Two pivoting parts sit next to each other on one 15 mm shaft in a washed-down robot, and each has a lip seal facing the other. Both lips need something to run on.

- Each part turns on bearings whose inner rings are clamped along the shaft by an end cap. The part to be designed stands between the facing inner rings and passes that clamping force.
- Measured from its own inner ring, one housing stands 3 mm proud and the other 4 mm. They swing against each other and must keep 1 mm apart.
- Both seals are for an 18 mm track. The lips touch near the housings' end faces.
- The long shaft is pushed through during assembly or the part is slid over it, from either end.
- Environment: hot jets and caustic foam, with constant short swings.
- Quantity: 50 a year.

The length follows from the housings: 3 + 4 mm of overhang and 1 mm of air make 8 mm between the inner rings.

It is one piece. Two 4 mm rings would be easier to share with other joints, but their seam would lie exactly 4 mm from one bearing, where that housing's lip touches. The lip would wear on the edges and let water in. One unbroken 18 mm surface serves both lips.

The bush is turned from 316 for the caustic, and the track is hard chromed 25 µm thick, because short swings wear the same narrow band.

The bore is 15.2 mm, loose on the shaft, so the end faces alone settle how it sits between the rings. The 1.4 mm wall gives those faces enough area for the clamping. All edges are chamfered 0.3 mm: outside to spare the lips, inside to lead the shaft in from either end.

CAD program (CadQuery, mm):

```python
"""Crank bush. One unbroken track between the two housings' bearings, for the lips of both housings run on it."""

import cadquery as cq

TRACK_D = 18
TRACK_EDGE = 0.3
BUSH_H = 4
SPACER_BORE = 15.2

CRANK_GAP = 2 * BUSH_H


def track(bore, height):
    """A ring that bears on a bearing's inner ring, and on which the seal's lip runs."""
    return cq.Workplane("XY").circle(TRACK_D / 2).extrude(height).faces("<Z or >Z").chamfer(TRACK_EDGE).cut(
        cq.Workplane("XY").circle(bore / 2).extrude(height)
    )


result = (
    track(SPACER_BORE, CRANK_GAP)
    .edges(cq.selectors.RadiusNthSelector(0))
    .chamfer(TRACK_EDGE)  # lead-in for the shaft
)
```
